Beside a hatch opening 316 mm long, the 4 mm steel deck of a rail shuttle has a strip 152 mm wide that only its far edge supports, and it gives under a foot of 1,000 N. Something has to stiffen it from below, 24 mm from the opening's edge, where the deck has a 9 mm hole for an M6 screw 232 mm to each side of the opening's middle. Seam straps under the deck begin 252 mm from that middle, and cross tubes pass 20 mm below the deck. Sixty a year are wanted.

A plain steel bar along the strip is enough. At 20 × 8 mm its second moment is 20 × 8³ / 12 = 853 mm⁴. The deck strip itself has 152 × 4³ / 12 = 811 mm⁴, so the bar about doubles its stiffness along the opening.

It is 500 mm long. That carries it 92 mm past each end of the opening, onto deck that is supported on both sides, and leaves 2 mm to the seam straps. Hanging only 8 mm down, it clears the cross tubes by 12 mm.

I saw it from S235 flat bar and tap M6 right through at ±232 mm. The 8 mm thickness gives the screws enough thread without nuts, which nobody could hold from above. It is powder-coated.

CAD program (build123d, mm):

```python
"""Stiffener."""

from build123d import *

STIFFENER = (500, 20, 8)
ROSETTE_X = 232
BOTH = (-1, 1)
HANG = (Align.CENTER, Align.CENTER, Align.MAX)


def paired(points):
    return [(s * x, y) for s in BOTH for x, y in points]


def cut_holes(plane, points, d, depth):
    """Holes from the plane into the piece. Threads are drawn at their major diameter."""
    with BuildSketch(plane) as holes:
        with Locations(*points):
            Circle(d / 2)
    extrude(holes.sketch, -depth, mode=Mode.SUBTRACT)


with BuildPart() as bar:
    Box(*STIFFENER, align=HANG)
    cut_holes(Plane.XY, paired([(ROSETTE_X, 0)]), 6, STIFFENER[2])

result = bar.part
```
